- Job: a low collar on a toy robot's torso that frames the back of its head. It is always in view.
- Datum: the neck axis at the torso's flat top; x across, y forward, z up, in mm.
- Torso: two 3.0 holes at x ±27.5, y −14. Nothing may reach deeper than 2.6 into them.
- The torso's flat top ends about 27.6 behind the neck axis. Behind that the torso falls away to a hump on its back, whose top is at z = −3.2 at y −34 and at z = −3.5 at y −38.
- Shoulder necks rise out of the torso's top at the sides. At y = 0 they stand about 2 high at x ±35 and 5 high at x ±38.5.
- The head turns 40 degrees each way. Behind the side line it sweeps to radius 31 at z = 3 and to 33.5 at z = 11. Its underside is at z = 2.
- The head's ear rings pass over the same area, with their undersides at z = 11.6.
- Load: none in use, but small fingers will pull at it.
- 60,000 a year.

The head and its ear rings set the shape. The collar is an arc with an inner radius of 33.6 at the base and 34 at the top. It is 11 high at the back, 0.6 under the passing ear rings. At that height its front ends would come within about 0.5 of the turned head, so the rim slopes down to 3.2 there.

It is injection moulded in ABS. The outside tapers from radius 37.9 to 35.6 and the inside opens upward, so the arc draws straight up, and the top edge is still 1.6 thick.

The torso's holes lie inside the arc, at radius 30.9. Two feet, 1.2 thick, reach in to them under the head and carry 2.9 pegs, 2.4 long. The pegs locate the collar and glue holds it against fingers. The underside follows the shoulder necks with 0.25 of clearance.

The rear of the arc hangs past the torso's flat top. Alone, it would leave a slot up to 3.5 high, in view and where small fingers can prise. So a skirt 1.6 thick runs down from the arc's outer edge there, up to 3.25 deep, and follows the torso with the same 0.25 of clearance. Its faces taper by 0.6 degrees toward its lower edge, for draft.

CAD program (build123d, mm):

```python
"""Collar. Stands on the torso's top behind the head; z is upward and y forward."""

import math
from bisect import bisect
from collections import namedtuple
from functools import cache
from itertools import accumulate
from build123d import *

FRONT = OUTER = TOP = LEFT = 1
BACK = INNER = BOTTOM = RIGHT = -1
HANDS = (LEFT, RIGHT)
CUT = Mode.SUBTRACT
Skin = namedtuple("Skin", "rows fullness start end")
DRAFT = 1.0
BOSS_DRAFT = 0.6
SKIN_DRAFT = 1.5
END_DRAFT = 0.8
DOME = 0.87  # under 1, a rounded end is fuller than an ellipse
WAIST, TORSO_TOP = 213, 299.4
TORSO = Skin(((WAIST, -36, 36, 27, 29), (220, -38, 38, 28, 28.5), (228, -43, 43, 30, 29.5), (236, -49.5, 49.5, 32, 31.5), (246, -53.5, 53.5, 34, 34), (258, -55, 55, 37.2, 36.8),
              (272, -55, 55, 38, 38), (284, -53, 53, 36.5, 37), (TORSO_TOP, -50, 50, 34.5, 33)), 3.08, (1.5, 0.97, 0.96), (9, 0.84, 0.8))
PACK, PACK_Z = [(29, 216.5, 10), (29.3, 297.5, 7), (-29.3, 297.5, 7), (-29, 216.5, 10)], -42  # hump on the torso's back
YOKE_V, YOKE_END = 283, 67  # the round necks that carry the shoulder pads; their rows run along the width
YOKE = Skin(((33, -17.2, 17.2, 24, 23.5), (38.5, -21.4, 21.4, 27.3, 27), (44, -25, 25, 29, 28.5), (52, -30.5, 30.5, 31.5, 31), (60, -31.5, 31.5, 31, 31), (YOKE_END, -31, 31, 30.5, 30.5)), 2.15, (2, 0.9, 0.9), (1.8, 0.96, 0.96))
COLLAR_PEGS = [(s * 27.5, -14) for s in (1, -1)]  # x, y
FRONTAL = Plane.XZ.location  # u to the robot's left, z to the front


def rect(u0, u1, v0, v1, r=0):
    return [(u0, v0, r), (u1, v0, r), (u1, v1, r), (u0, v1, r)]


def grown(corners, by):
    """The outline moved outward by a distance."""
    points, out = [Vector(*c[:2]) for c in corners], []
    turn = math.copysign(1, sum(p.cross(q).Z for p, q in zip(points, points[1:] + points[:1])))
    for k, corner in enumerate(corners):
        a, b = (points[k] - points[k - 1]).normalized(), (points[(k + 1) % len(points)] - points[k]).normalized()
        p = points[k] + Vector(a.Y + b.Y, -a.X - b.X) * (turn * by / (1 + a.dot(b)))
        r = corner[2] if len(corner) > 2 else 0
        out.append((p.X, p.Y, r and max(r + by * turn * math.copysign(1, a.cross(b).Z), 0.2)))
    return out


def outline(corners, z=0):
    """A closed wire through the corners; a radius gives way where its sides are short."""
    points, rounds = [Vector(*c[:2], z) for c in corners], []
    for k, corner in enumerate(corners):
        p, r = points[k], corner[2] if len(corner) > 2 else 0
        a, b = points[k - 1] - p, points[(k + 1) % len(points)] - p
        half = math.radians(a.get_angle(b)) / 2
        run = min(r / math.tan(half), 0.49 * min(a.length, b.length))
        middle = p + (a.normalized() + b.normalized()).normalized() * run * (1 - math.sin(half)) / math.cos(half) if r else p
        rounds.append((p + a.normalized() * run, middle, p + b.normalized() * run, r))
    edges = []
    for (a, middle, b, r), following in zip(rounds, rounds[1:] + rounds[:1]):
        if r:
            edges.append(Edge.make_three_point_arc(a, middle, b))
        edges.append(Edge.make_line(b, following[0]))
    return Wire(edges)


def slab(corners, z0, z1, draft=DRAFT, grow=0):
    """The outline at z0, narrowing toward z1 by the draft (widening, if that is negative)."""
    first = outline(grown(corners, grow), z0)
    if not draft:
        return Solid.extrude(Face(first), (0, 0, z1 - z0))
    return Solid.make_loft([first, outline(grown(corners, grow - abs(z1 - z0) * math.tan(math.radians(draft))), z1)], ruled=True)


def peg(at, z0, z1, d, draft=BOSS_DRAFT):
    """A round post of diameter d at z0, narrowing toward z1 by the draft."""
    plane = Plane((*at[:2], z0), x_dir=(0.6, 0.8, 0), z_dir=(0, 0, z1 - z0))
    if not draft:
        return Solid.make_cylinder(d / 2, abs(z1 - z0), plane)
    return Solid.make_cone(d / 2, d / 2 - abs(z1 - z0) * math.tan(math.radians(draft)), abs(z1 - z0), plane)


def section(v, u0, u1, deep, fullness, side, past, lean, tilt):
    """Half a full-bodied ellipse on the parting, its flanks run on past it. They lean in, and its plane tilts, for draft."""
    middle, half = (u0 + u1) / 2, (u1 - u0) / 2
    lean = min(lean, 0.6 * half / deep)
    fine = []
    for k in range(241):
        c, z = math.cos(k * math.pi / 240), deep * math.sin(k * math.pi / 240) ** (2 / fullness) if 0 < k < 240 else -past
        fine.append((middle + (half - lean * z) * math.copysign(abs(c) ** (2 / fullness), c), z))
    run = [0, *accumulate(math.dist(a, b) for a, b in zip(fine, fine[1:]))]
    marks = [(bisect(run, s := run[-1] * k / 12) - 1, s) for k in range(1, 12)]
    flat = [fine[0], *([p + (q - p) * (s - run[i]) / (run[i + 1] - run[i]) for p, q in zip(fine[i], fine[i + 1])] for i, s in marks), fine[-1]]
    points = [Vector(u, v + tilt * z, side * z) for u, z in flat]
    ways = [Vector(-lean, tilt * up, side * up).normalized() * (run[-1] / 12) for up in (1, -1)]
    return Wire([Edge.make_spline(points, ways, parameters=list(range(13)), scale=False), Edge.make_line(points[-1], points[0])])


def evened(rows, count):
    """Rows at even steps, on curves that pass through the given ones and never overshoot them."""
    steps = [math.hypot(b[0] - a[0], max(abs(q - p) for p, q in zip(a[1:], b[1:]))) for a, b in zip(rows, rows[1:])]
    rates = [[(q - p) / h for p, q in zip(a, b)] for a, b, h in zip(rows, rows[1:], steps)]
    slopes = [rates[0], *([2 * p * q / (p + q) if p * q > 0 else 0 for p, q in zip(a, b)] for a, b in zip(rates, rates[1:])), rates[-1]]
    out = []
    for i in range(count):
        s, k = i * sum(steps) / (count - 1), 0
        while k < len(steps) - 1 and s > steps[k]:
            s, k = s - steps[k], k + 1
        t, h = s / steps[k], steps[k]
        out.append([(1 + 2 * t) * (1 - t) ** 2 * a + t * (1 - t) ** 2 * h * p + t * t * (3 - 2 * t) * b + t * t * (t - 1) * h * q for a, b, p, q in zip(rows[k], rows[k + 1], slopes[k], slopes[k + 1])])
    return out


def rounded(rows, tip, length, width_left, depth_left):
    """The rows drawn in toward one tip, along a full quarter ellipse."""
    first, out = math.asin(min(width_left, depth_left, 0.35)), []
    for v, u0, u1, deep in rows:
        cosine = math.cos(first) * max(1 - abs(v - tip) / length, 0) ** (1 / DOME)
        gone = (1 - (1 - cosine**2) ** (DOME / 2)) / (1 - math.sin(first) ** DOME)
        narrower = (u1 - u0) / 2 * (1 - width_left) * gone
        out.append((v, u0 + narrower, u1 - narrower, deep * (1 - (1 - depth_left) * gone)))
    return out


def shrunk(rows, inset):
    """The rows of a skin that lies inset inside the given one: each of its three edges is the envelope of circles along the old edge."""
    v0, v1, out = rows[0][0] + inset, rows[-1][0] - inset, []
    for k in range(61):
        v = v0 + (v1 - v0) * (0.5 - 0.4995 * math.cos(math.pi * k / 60))
        near = [(r, math.copysign(math.sqrt(inset**2 - (r[0] - v) ** 2), inset)) for r in rows if abs(r[0] - v) < abs(inset)]
        high, low = (max, min) if inset > 0 else (min, max)
        out.append((v, high(r[1] + d for r, d in near), low(r[2] - d for r, d in near), low(r[3] - d for r, d in near)))
    return out


@cache
def form(skin, side, inset=0, past=0):
    """The solid half of a skin on one side of the parting, moved inward by inset; a room reaches past the parting."""
    rows = evened([(*r[:3], r[3 if side < 0 else 4]) for r in skin.rows], 2000)
    rows = rounded(rounded(rows, rows[0][0], *skin.start), rows[-1][0], *skin.end)
    rows = evened(shrunk(rows, inset) if inset else rows, min(max(round((rows[-1][0] - rows[0][0]) / 3), 12), 26))
    sections = []
    for k, row in enumerate(rows):
        a, b = rows[max(k - 1, 0)], rows[min(k + 1, len(rows) - 1)]
        steep = min(math.hypot(1, max(abs(b[1] - a[1]), abs(b[2] - a[2])) / (b[0] - a[0])), 3)
        tilt = math.tan(math.radians(END_DRAFT)) * (1 - 2 * k / (len(rows) - 1))
        sections.append(section(*row, skin.fullness, side, past + 1, math.tan(math.radians(SKIN_DRAFT)) * steep, tilt))
    return Solid.make_loft(sections).split(Plane((0, 0, -side * past), z_dir=(0, 0, side))).solid()


def across(skin, v, hand, side, inset=0, past=0):
    """The same for a skin whose rows run outward along the width; their u is measured downward from v (upward on the right)."""
    return form(skin, side, inset, past).moved(Location((0, v, 0), (0, 0, -90 * hand)))


def yokes(side, inset=0, past=0):
    return [across(YOKE, YOKE_V, hand, side, inset, past) for hand in HANDS]


def under_collar(inset, past):
    return [yoke.moved(Rot(0, 0, 180) * Pos(0, 0, -TORSO_TOP) * FRONTAL) for side in (FRONT, BACK) for yoke in yokes(side, inset, past)]


def skirt():
    """Hangs from the arc's outer edge where the torso falls away, and ends 0.25 off the torso's back and hump."""
    torso = [form(TORSO, BACK, -0.25, 1), slab(PACK, -15, PACK_Z - 0.25, 4, 0.25)]
    below = [solid.moved(Rot(0, 0, 180) * Pos(0, 0, -TORSO_TOP) * FRONTAL) for solid in torso]
    return peg((0, 0), 0, -5, 75.8).cut(peg((0, 0), 1, -6, 72.6, -BOSS_DRAFT), slab(rect(-45, 45, -24, 45), -6, 1), *below).solids()


with BuildPart() as collar:
    with BuildSketch(Plane.XZ):
        Polygon((33.6, 0), (37.9, 0), (37.9, 0.9), (35.6, 11), (34, 11), align=None)
    revolve(axis=Axis.Z)
    add(slab(rect(-45, 45, -45, 4.6), -1, 12), mode=Mode.INTERSECT)
    split(bisect_by=Plane((0, 4.6, 3.2), z_dir=(0, -0.33, -1)))  # the rim rises toward the back
    with BuildSketch():  # feet for the pegs
        with Locations(*[Location((u * 1.08, z * 1.08), -math.degrees(math.atan2(-z, u))) for u, z in COLLAR_PEGS]):
            RectangleRounded(8, 7, 1.5)
    extrude(amount=1.2)
    add(under_collar(-0.25, 1), mode=CUT)
    add([*skirt(), *(peg(at, 0, -2.4, 2.9, 0) for at in COLLAR_PEGS)])

result = collar.part
```
